This lower half of a gripper's round housing carries three silicone fingers under a 162 mm dome, whose flat underside is the datum. The fingers sit at 90, 210 and 330°, with D-shaped collars 35.5 deep and 35 wide, their flats at radius 33, and flanges 3 thick and 2.3 wider all round, beaded on top; dome spigots fill the collars, which must seal flush at the food side, and each finger parts the halves with about 320 N. Post stems of 7.8 pass at radius 30 (30, 150, 270°), their shoulders bearing 12 below the datum; six M3 screws at radius 76, every 60° from 30°, come in steel sleeves ending 1.5 below it; a 14 mm pilot and a 6 mm peg (radius 62, 270°) enter 5 deep; and a soft 2 mm gasket outside radius 78 must close to 1.5 against IP69K jets, on 150 grippers a year.

The plate has to hold the fingers, stop the gasket's squeeze and stay light. I sinter it from PA12, which gives tapered D windows and deep pockets without a mould, and mill the deck and the gasket's seat.

The flange recesses are 3 deep, with 1.4 mm round each flange for it to bulge into. Over its lowest 3 mm, each window is 0.5 a side narrower than the collar and presses it onto the spigot.

Pockets leave a 3 mm floor, with ribs between the bosses and no pockets in the rim, from radius 71 to 81. The raised deck meets the dome as a hard stop, 1.5 above the gasket's seat. That seat is a land only 0.8 wide, so small screws can squeeze the gasket, with a relief behind it. Threaded inserts sit in blind holes with their heads level with the seat, where the sleeves land on them. The lower edge is rounded to R4.

The part in CadQuery (millimetres):

```python
"""Lower plate. Holds the fingers in three D windows. Z = 0 is its underside."""

import cadquery as cq

FINGER_AT = (90, 210, 330)
POST_AT = (30, 150, 270)
RIM_SCREW_AT = sorted(FINGER_AT + POST_AT)
GRIP_R = 34.5  # axis to the gripping faces
POST_R = 30
RIM_SCREW_R = 76
HOUSING_R = 81
EDGE_R = 4
WALL = 3  # skins and ribs of the housing
PLAY = 0.3  # a side, on sintered fits
SLIP = 0.05  # a side, beyond the sleeves and round the seats of the inserts' heads
LEAD = 0.6  # lead-in chamfers
FINGER_L = 100
SHOULDER = 5.5  # the flat sides end and the elliptic back begins
CORNER_R = 1.5
ROOT = (-1.5, 34, 17.5)  # the collar: front, back and half width
COLLAR_SQUEEZE, COLLAR_BAND = 0.5, 3  # the window presses the collar onto the dome's spigot, and so seals flush with the food side
LIP_W, LIP_T = 2.3, 3  # the root flange, as thick as its recess is deep
GASKET_GAP = 1.5
INSERT_L, INSERT_HOLE_D, INSERT_HEAD_D, INSERT_HEAD_T = 6.3, 4, 5.5, 0.6
INSERT_ROOM, INSERT_PLAY = 1, 0.2  # under an insert, and across its head
SLEEVE_SEAT_D = 4.4
PLATE_T = 12
SEAT_H = PLATE_T - GASKET_GAP  # the gasket's seat, level with the heads of the inserts
DECK_R = RIM_SCREW_R + SLEEVE_SEAT_D / 2 + SLIP  # hard stop for the dome and pilot for the gasket
POCKET_R = 71
SEAL_LAND_W, RELIEF_DEPTH = 0.8, 0.8  # the gasket is squeezed on the land and bulges into the relief behind it
INSERT_PAD_D = 9  # the relief stops short of each insert
LIP_ROOM = 1.4  # for the flange to bulge into
SEAT_WALL = 2.5  # round a flange's recess
BOSS_D = 15  # round a post's stem
TIE_W = 5  # ring rib that ties the flanges' seats to the posts
HUB_D, PILOT_D, PILOT_H = 20, 14, 5
PEG_D, PEG_R, PEG_AT, PEG_BOSS_D = 6, 62, 270, 12  # clocks the dome
POST_STEM_D = 7.8
PLATE_Z = FINGER_L
DOME_Z = PLATE_Z + PLATE_T
LIP_Z = DOME_Z - LIP_T


def polar(r, azimuth, z=0):
    """A place on a circle about the tool axis, its X pointing outward."""
    return cq.Location((0, 0, 0), (0, 0, 1), azimuth) * cq.Location((r, 0, z))


def circle_of(r, azimuths, z=0):
    return [polar(r, a, z) for a in azimuths]


def spread(tool, places):
    """A copy of a solid at each of the places."""
    return cq.Workplane("XY").newObject([tool.val().moved(place) for place in places])


def d_face(front, back, half, grow=0, z=0):
    """A finger's D section: flat front, short flat sides, half an ellipse for the back."""
    front, back, half, corner = front - grow, back + grow, half + grow, CORNER_R + max(grow, 0)
    shoulder = max(SHOULDER, front + corner + 0.5)
    return (
        cq.Workplane("XY", origin=(0, 0, z))
        .moveTo(shoulder, -half)
        .ellipseArc(back - shoulder, half, -90, 90)
        .lineTo(front + corner, half)
        .tangentArcPoint((-corner, -corner))
        .lineTo(front, corner - half)
        .tangentArcPoint((corner, -corner))
        .close()
    )


def finger_places(z=0):
    return circle_of(GRIP_R, FINGER_AT, z)


def housing_ribs():
    """What stays solid through both halves: hub, bosses and ribs."""
    bosses = cq.Workplane("XY").pushPoints(circle_of(POST_R, POST_AT)).circle(BOSS_D / 2).extrude(PLATE_T)
    peg_boss = cq.Workplane("XY").pushPoints([polar(PEG_R, PEG_AT)]).circle(PEG_BOSS_D / 2).extrude(PLATE_T)
    rib = cq.Workplane("XY").box(RIM_SCREW_R, WALL, PLATE_T, centered=(False, True, False))
    return (
        cq.Workplane("XY")
        .circle(HUB_D / 2)
        .extrude(PLATE_T)
        .union(spread(rib, circle_of(0, POST_AT)))
        .union(bosses)
        .union(peg_boss)
    )


def housing_lands():
    """Where the halves bear on each other: those ribs, the flanges' seats, and the ring that ties them."""
    seat = d_face(*ROOT, LIP_W + LIP_ROOM + SEAT_WALL).extrude(PLATE_T)
    return (
        cq.Workplane("XY")
        .circle(POST_R + TIE_W / 2)
        .circle(POST_R - TIE_W / 2)
        .extrude(PLATE_T)
        .union(housing_ribs())
        .union(spread(seat, finger_places()))
    )


def bore(d, depth, lead=LEAD):
    """A flat-bottomed hole, downward from z = 0, with a chamfer at its mouth."""
    return (
        cq.Workplane("XZ")
        .polyline([(0, 0), (0, -depth), (d / 2, -depth), (d / 2, -lead), (d / 2 + lead, 0)])
        .close()
        .revolve(360, (0, 0, 0), (0, 1, 0))
    )


def finger_window():
    """Narrowest at the underside, and nowhere wider than the collar but for its lead-in."""
    floor = LIP_Z - PLATE_Z
    rows = [(0, -COLLAR_SQUEEZE), (COLLAR_BAND, -COLLAR_SQUEEZE), (floor - LEAD / 2, 0), (floor, LEAD / 2)]
    return cq.Workplane(obj=cq.Solid.makeLoft([d_face(*ROOT, grow, z).val() for z, grow in rows], True))


rim_screws = circle_of(RIM_SCREW_R, RIM_SCREW_AT)

# relief inside the sealing land
insert_pads = cq.Workplane("XY").pushPoints(rim_screws).circle(INSERT_PAD_D / 2).extrude(RELIEF_DEPTH)
relief = (
    cq.Workplane("XY")
    .circle(HOUSING_R - SEAL_LAND_W)
    .circle(DECK_R)
    .extrude(RELIEF_DEPTH)
    .cut(insert_pads)
    .translate((0, 0, SEAT_H - RELIEF_DEPTH))
)

# the deck is notched for each sleeve; the insert lies wholly below
notch = INSERT_HEAD_D + INSERT_PLAY + 2 * SLIP
notches = (
    cq.Workplane("XY", origin=(0, 0, SEAT_H))
    .pushPoints(circle_of(RIM_SCREW_R + notch / 2, RIM_SCREW_AT))
    .slot2D(2 * notch, notch)
    .extrude(GASKET_GAP)
)

# dry pockets, for a light tool
pockets = cq.Workplane("XY").circle(POCKET_R).extrude(PLATE_T).cut(housing_lands()).translate((0, 0, WALL))

recess = d_face(*ROOT, LIP_W + LIP_ROOM).extrude(PLATE_T)

plate = (
    cq.Workplane("XY")
    .circle(HOUSING_R)
    .extrude(SEAT_H)
    .faces("<Z")
    .edges()
    .fillet(EDGE_R)
    .faces(">Z")
    .workplane()
    .circle(DECK_R)
    .extrude(GASKET_GAP)
    .faces(">Z")
    .edges()
    .chamfer(LEAD / 2)
    .cut(relief)
    .cut(notches)
    .cut(pockets)
    .cut(spread(recess, finger_places(LIP_Z - PLATE_Z)))
    .cut(spread(finger_window(), finger_places()))
)
plate = (
    plate.copyWorkplane(cq.Workplane("XY", origin=(0, 0, PLATE_T)))
    .pushPoints(circle_of(POST_R, POST_AT))
    .hole(POST_STEM_D + 2 * PLAY)
)
# blind holes for heat-set inserts; the seat of its head leads each one in
plate = (
    plate.copyWorkplane(cq.Workplane("XY", origin=(0, 0, SEAT_H)))
    .pushPoints(rim_screws)
    .cboreHole(INSERT_HOLE_D, INSERT_HEAD_D + INSERT_PLAY, INSERT_HEAD_T, INSERT_L + INSERT_ROOM)
)
plate = plate.cut(bore(PILOT_D + 2 * PLAY, PILOT_H + 1).translate((0, 0, PLATE_T))).cut(
    spread(bore(PEG_D + 2 * PLAY, PILOT_H + 1), [polar(PEG_R, PEG_AT, PLATE_T)])
)

result = plate
```
